This piece closes the top of a palletizing robot's pedestal and carries the slewing base. Below it stand four square tubes of 120 mm, centred 250 mm from the axis in both directions. On it lies a flat disc of 720 mm, held by eight M16 screws on a 670 mm circle, the first at 22.5 degrees from the pedestal's side; the disc is 24.5 mm thick and the screws are 55 mm long. A round plate of 436 mm and its screw heads hang under the disc and must stay free and within reach from below. The robot holds 100 kg at a radius of 2,580 mm, and a run into its end stop puts up to 6.2 kN m of torque through the joint. It stands indoors; 60 are needed a year.

The plate has to join four corner tubes to a round, flat seat. It is flame cut from 40 mm S235, which welds readily to the tubes, then ground on top after welding to 39.5 mm so that the disc lies flat.

A 720 mm square matches the disc, and corners of 100 mm radius still cover the tubes. The tubes' rounded inner corners lie 272 mm from the axis. A bore of 530 mm, or 265 mm radius, therefore leaves every tube wall under metal and gives 47 mm all round the hanging plate.

The eight holes are tapped M16 right through. The screws reach 55 − 24.5 = 30.5 mm into them, nearly two diameters. The stop's torque puts 6,200 / (8 × 0.335) = 2.3 kN of shear on each screw position, and the payload's moment adds about 4 × 2,530 / (8 × 0.67) = 1.9 kN of pull. Both are small for M16.

CAD program (CadQuery, mm):

```python
"""Top plate."""

import cadquery as cq

SKIM = 0.5
TOP_W, TOP_T, TOP_HOLE = 720, 40 - SKIM, 530
BASE_PCD = 670

result = (
    cq.Workplane("XY")
    .rect(TOP_W, TOP_W)
    .extrude(TOP_T)
    .edges("|Z")
    .fillet(100)
    .faces(">Z")
    .workplane(origin=(0, 0, TOP_T))
    .hole(TOP_HOLE)
    .polarArray(BASE_PCD / 2, 22.5, 360, 8)
    .hole(16)
)
```
